- A short strut that bends the tip of a prosthetic thumb: the drive's plunger pushes on one end, the heel of the tip is on the other.
- Heel: a hardened steel pin, 2 mm, across a slot 3.7 mm wide.
- Plunger: a brass pin, 2.52 mm, across a slot 3.7 mm wide. It is necked to 2 mm at each face of the link, with 2.72 mm at full diameter between the necks.
- The pins are 12 mm apart, and the link leans up to 29 degrees as the thumb bends.
- It pushes with about 390 N when the pad carries its rated 40 N. Near 1,480 N the plunger's pin shears; the link should survive that.
- There is no room for bushes, and little grease gets there.
- 400 a year.

It's a flat bar with two eyes, so I mill it from 7075-T6 aluminium and ream both holes. Then it's hard anodised, with PTFE in the film, and is 3.5 mm thick. The thickness leaves 0.1 mm on each side in the 3.7 mm slots, which keeps the link upright on its pins.

The anodised eye runs on the hardened heel pin without a bush. The pressure there is 390 / (2 × 3.5) = 56 MPa at the rated load and 211 MPa when the plunger's pin shears. The plunger's eye has slightly more, as its pin bears only between the necks: 390 / (2.52 × 2.72) = 57 MPa, and 216 MPa at shear.

A link laser cut from brass sheet would be simpler, and would do on the heel pin. But the plunger's pin is brass too, and brass on brass at 57 MPa with little grease galls and wears loose. The anodic film runs on both pins, and its PTFE helps where grease is scarce. The aluminium under it yields only near 500 MPa, so the link survives the 216 MPa at shear.

The 3.5 mm thickness and both bores are sizes after anodising. A film of 0.025 mm adds about half its depth to each surface, so the bar is milled to 3.475 mm and the holes are reamed to 2.04 and 2.56 mm.

At 12 mm between pins and 5.4 mm wide, the bar is too stocky for buckling to matter. The round ends are centred on the eyes, so the link clears the bottoms of both slots as it leans. The bores are 2.015 and 2.535 mm, 0.015 mm over their pins, because any play here shows up magnified at the thumb's pad. The different bores also mean that it can't be fitted the wrong way round.

The model, in CadQuery:

```python
"""Push link, in hard anodised 7075-T6. Sizes are after anodising."""

import cadquery as cq

PIN_D = 2
PRESS = 0.02
SHEAR_PIN_D = 2.5
FOLD_W = 3.5
PUSH_LENGTH = 12
THUMB_PLAY = 0.015


def make_push_link():
    return (
        cq.Workplane("XY")
        .center(0, -PUSH_LENGTH / 2)
        .slot2D(PUSH_LENGTH + 5.4, 5.4, 90)
        .extrude(FOLD_W)
        .cut(
            cq.Workplane("XY")
            .circle((PIN_D + THUMB_PLAY) / 2)
            .extrude(FOLD_W)
        )
        .cut(
            cq.Workplane("XY")
            .center(0, -PUSH_LENGTH)
            .circle((SHEAR_PIN_D + PRESS + THUMB_PLAY) / 2)
            .extrude(FOLD_W)
        )
    )


result = make_push_link()
```
